- Job: carry a small compressor and a mains inlet box off the end of a workshop trolley.
- Datum: the arm's inner end. A bought clamp socket for 40 mm square section grips the first 70 mm.
- Inlet box: on the rear face, two M8 bolts at 88 and 128 mm, at mid-height.
- Compressor: 11 kg, standing on top, two M8 bolts from below at 152 and 222 mm on the centreline. Its base ends at 237 mm.
- A bought 60 mm clamp collar for the same square goes on beyond the base.
- Somebody may lean on the outer end with 500 N.
- Indoors, dry; compressor vibration.
- One a year.

The socket and collar both fit 40 mm square section, so I saw 300 mm of 40 x 40 x 2 tube: 237 mm to the end of the compressor's base, and 60 mm for the collar with 3 mm to spare.

Leaning on the end is the worst case. 500 N x 230 mm is 115 N m at the socket's mouth, and the compressor's 108 N x 117 mm adds 13 N m. Together that is 128 N m, about 36 MPa on a section of 3,540 mm³. S235 is ample, and zinc plating protects it.

Bolts through a hollow tube would squeeze its walls together and then work loose under vibration. Each bolt therefore gets a 9 mm hole in the far wall and a 12.2 mm hole in the wall under its head. The larger hole admits a 12 mm sleeve that bears on the inside of the far wall and takes the clamping force. The inlet's holes run front to rear and the compressor's run upwards. They are at least 24 mm apart along the tube, so the sleeves don't meet.

The part in build123d (millimetres):

```python
"""Pump arm, drawn about the middle of the tube: its inner end is at x = -150, x runs outwards, y to the rear and z up."""

from collections import namedtuple
from build123d import *

UP = (0, 0, 1)
RIGHT = (1, 0, 0)
REAR = (0, 1, 0)
BOTH = (-1, 1)
CUT = Mode.SUBTRACT
CLEAR = {4: 4.5, 5: 5.5, 6: 6.6, 8: 9, 10: 11, 12: 13.5}
TUBE, TUBE_WALL, TUBE_R = 40, 2, 3
SPAN = 1190  # between the end frames
TEE_FLOOR = 25
ARM_LEN = 300
ARM_X = SPAN + TEE_FLOOR + ARM_LEN / 2
PUMP_X = 1402
PUMP_BOLTS = 70
INLET_X = 1323
INLET_BOLTS = 40
Drill = namedtuple("Drill", "at way d depth tap tap_depth ream blind", defaults=(0, 0, 0, False))


def clear(at, way, size, depth):
    return Drill(at, way, CLEAR[size], depth)


def facing(at, way):
    """A plane through a point, with its z along a way."""
    return Plane(at, x_dir=REAR if way[0] else RIGHT, z_dir=way)


def rod(d, at, way, length, mode=Mode.ADD):
    add(Solid.make_cylinder(d / 2, length, facing(at, way)), mode=mode)


def spun(profile, at=(0, 0, 0), way=UP, mode=Mode.ADD):
    """Revolves (radius, height) corners about a way."""
    plane = facing(at, way)
    section = Face(Wire.make_polygon([plane.from_local_coords((r, 0, z)) for r, z in profile]))
    revolve(section, Axis(at, way), mode=mode)


def drill(holes):
    for h in holes:
        rod(h.ream or (h.tap if h.tap and not h.blind else h.d), h.at, h.way, h.depth, CUT)
        if h.blind:
            spun([(0, h.depth), (h.d / 2, h.depth), (0, h.depth + 0.3 * h.d)], h.at, h.way, CUT)
        if h.blind and h.tap:
            rod(h.tap, h.at, h.way, h.tap_depth, CUT)


CRUSH_D = {8: 12, 10: 14}


def sleeved(at, way, size):
    """A bolt hole through a tube, with room for a sleeve in the wall under the head."""
    return [clear(at, way, size, TUBE), Drill(at, way, CRUSH_D[size] + 0.2, TUBE_WALL)]


ARM_HOLES = [h for s in BOTH for h in sleeved((PUMP_X + s * PUMP_BOLTS / 2 - ARM_X, 0, -TUBE / 2), UP, 8)]
ARM_HOLES += [h for s in BOTH for h in sleeved((INLET_X + s * INLET_BOLTS / 2 - ARM_X, -TUBE / 2, 0), REAR, 8)]
length = ARM_LEN
way = RIGHT
holes = ARM_HOLES

with BuildPart() as tube:
    with BuildSketch(facing((0, 0, 0), way)):
        RectangleRounded(TUBE, TUBE, TUBE_R)
        RectangleRounded(TUBE - 2 * TUBE_WALL, TUBE - 2 * TUBE_WALL, TUBE_R - TUBE_WALL, mode=CUT)
    extrude(amount=length / 2, both=True)
    drill(holes)

result = tube.part
```
